Each mains transformer has two of these, one at either end of its coil, so we need 400 a year. They keep the windings off the core's yokes and guide the leads out.

Take the centre of the winding tube as origin, x across the core's windows:

- The tube is 54 x 72 mm outside, with 2.5 mm corner radii. It is 74.5 mm long and runs through both cheeks.
- The finished coil is 92 x 110 mm, with 21.5 mm corner radii. It is 71.5 mm long, between yokes 75 mm apart.
- The core's outer legs begin at x = ±50 mm.
- Two sleeved primary leads, 5 mm apart, leave at each end, centred on (12, 40.5). Their winding spans y = 36 to 44 mm.
- Two secondary leads leave at one end only, centred on (-12, 49). Their winding spans y = 45 to 53 mm.

Primary and secondary leads need 7 mm between them along the surface. The coil is varnished, and its cut-out opens at 110 °C.

A flat insulating ring is enough here. I cut it from 1.5 mm pressboard, which soaks up the varnish and needs no die at 400 a year. Two of them and the 71.5 mm coil make 74.5 mm, which leaves 0.5 mm between the yokes.

The opening is 54 x 72 mm, cut to the tube, which centres the cheek. The outline is 99 x 117 mm with 25 mm corners. It follows the coil 3.5 mm outside it all the way round, so outer turns can't slip over the edge, and it stays 0.5 mm clear of the outer legs.

Each pair of leads gets a 20 x 5 mm slot that lies within the depth of its own winding. The slots sit on opposite sides of the middle, and their rounded ends are 7.4 mm apart, just over the path required. Both slots are in every cheek, so one piece serves either end and the secondary's slot is simply unused at one of them.

CAD program (build123d, mm):

```python
"""Transformer cheek. x and y start at the centre of the winding tube, z at the cheek's own lower face."""

from collections import namedtuple
from build123d import *

Core = namedtuple("Core", "tongue stack gap bolt bolt_l screw foot layers")
MAINS = Core(50, 68, 0, 6, 90, 5, 28, dict(tube=1.5, primary=8, barrier=1, secondary=8, wrap=0.5, control=1.5))
CHEEK_T = 1.5
COIL_PLAY = 0.5
PRIMARY_OUT = (12, MAINS.stack / 2 + 6.5)
SECONDARY_OUT = (-12, MAINS.stack / 2 + 15)
LEAD_SLOT = (20, 5)


def ring(core, inside, build, high):
    """A sleeve round the centre leg, starting this far outside the bore of the tube."""
    with BuildPart() as sleeve:
        with BuildSketch():
            for grow, mode in ((inside + build, Mode.ADD), (inside, Mode.SUBTRACT)):
                over = 2 * (COIL_PLAY + grow)
                RectangleRounded(core.tongue + over, core.stack + over, 1 + grow, mode=mode)
        extrude(amount=high)
    return sleeve.part


core = MAINS

with BuildPart() as cheek:
    add(ring(core, core.layers["tube"], core.tongue / 2 - core.layers["tube"] - 2 * COIL_PLAY, CHEEK_T))
    if core is MAINS:
        with BuildSketch(), Locations(PRIMARY_OUT, SECONDARY_OUT):
            SlotOverall(*LEAD_SLOT)
        extrude(amount=CHEEK_T, mode=Mode.SUBTRACT)

result = cheek.part
```
